The head of a small cable plug has an open channel in its belly, where a release slider and two springs run. A separate piece has to close it after they are laid in.
- Head: 9 mm long, 13.55 wide, from z −0.9 (belly) to z 9.2 (top), sides leaning in by 1°.
- The slider's underside runs at z −0.8 and must stay free.
- The head's top has two notches at mid-length, 4.2 long, 0.2 deep, reaching 2.6 in from each side.
- The piece also holds the rear ends of the plug's two shells together.
- Neighbouring plugs stand 14.25 apart; nothing may touch them.
- Fingers push the plug in by this face, so it must not be slippery.
- Fitted once, never removed. Indoors, 0 to 70 °C. 400,000 a year.

Between neighbours there is 14.25 − 13.55 = 0.7 mm, or 0.35 a side for each plug. Sheet of 0.2 mm makes the head 13.95 wide and leaves 0.3 between plugs. I take stainless steel 304, stamped in a progressive die; it needs no plating.

The piece is a U that wraps belly and sides. It arrives with two straight tabs, 4 mm wide, which are folded over the head after fitting. They lie in the 0.2 deep notches, flush with the top, so no screw or glue is needed. The rest of each leg stops at z 8.4, below the fold.

The belly sheet lies at z −0.9, which leaves the slider 0.1. Eight embossed ribs, 0.25 high with 45° flanks, give the fingers a hold. Being embossed outward, they keep one sheet thickness and take nothing from the channel.

The part in FreeCAD (millimetres):

```python
"""Head cap."""

import FreeCAD as App
import Part
from FreeCAD import Vector

WIDTH = 13.55
HEAD, HEAD_LOW, HEAD_TOP = 9, -0.9, 9.2
CAP_T = 0.2
CAP_LEG_TOP, CAP_TAB, CAP_FOLD = 8.4, 4, 2.6
CAP_RIBS, CAP_RIB_PITCH, CAP_RIB_Y, CAP_RIB_LENGTH, CAP_RIB_TOP, CAP_RIB_HEIGHT = 4, 2, 2.8, 4.2, 0.5, 0.25

CAP_Y = (WIDTH + CAP_T) / 2
CAP_RIB_PLACES = [(-HEAD / 2 + (k - (CAP_RIBS - 1) / 2) * CAP_RIB_PITCH, y) for k in range(CAP_RIBS) for y in (CAP_RIB_Y, -CAP_RIB_Y)]


def edges_along(shape, direction):
    return [e for e in shape.Edges if abs(e.tangentAt(e.FirstParameter).dot(direction)) > 0.999]


# Bent sheet, open between the folded ends
inside = Part.makeBox(HEAD, WIDTH, HEAD_TOP - CAP_T - HEAD_LOW, Vector(-HEAD, -WIDTH / 2, HEAD_LOW))
inside = inside.makeFillet(CAP_T, edges_along(inside, Vector(1, 0, 0)))
gap = Part.makeBox(HEAD, 2 * (CAP_Y - CAP_FOLD), HEAD, Vector(-HEAD, -(CAP_Y - CAP_FOLD), CAP_LEG_TOP))
cap = Part.makeBox(
    HEAD,
    WIDTH + 2 * CAP_T,
    HEAD_TOP - HEAD_LOW + CAP_T,
    Vector(-HEAD, -WIDTH / 2 - CAP_T, HEAD_LOW - CAP_T),
)
cap = cap.makeFillet(2 * CAP_T, edges_along(cap, Vector(1, 0, 0)))
cap = cap.cut(inside).cut(gap)

# Above the legs only the two tabs remain
for x in (0, -HEAD):
    cap = cap.cut(
        Part.makeBox(HEAD - CAP_TAB, 2 * WIDTH, HEAD, Vector(x - (HEAD - CAP_TAB) / 2, -WIDTH, CAP_LEG_TOP))
    )

# Embossed grip ribs, with a straight root reaching half the sheet above z = 0
rib_width = CAP_RIB_TOP + 2 * CAP_RIB_HEIGHT
rib_length = CAP_RIB_LENGTH + 2 * CAP_RIB_HEIGHT
rib = Part.makeBox(
    rib_width,
    rib_length,
    CAP_RIB_HEIGHT + CAP_T / 2,
    Vector(-rib_width / 2, -rib_length / 2, -CAP_RIB_HEIGHT),
)
rib = rib.makeFillet(CAP_RIB_HEIGHT + 0.2, edges_along(rib, Vector(0, 0, 1)))
rib = rib.makeChamfer(
    CAP_RIB_HEIGHT,
    [e for e in rib.Edges if all(abs(v.Z + CAP_RIB_HEIGHT) < 1e-5 for v in e.Vertexes)],
)
for x, y in CAP_RIB_PLACES:
    cap = cap.fuse(rib.translated(Vector(x, y, HEAD_LOW - CAP_T))).cut(rib.translated(Vector(x, y, HEAD_LOW)))

result = cap.removeSplitter()
Part.show(result)
```
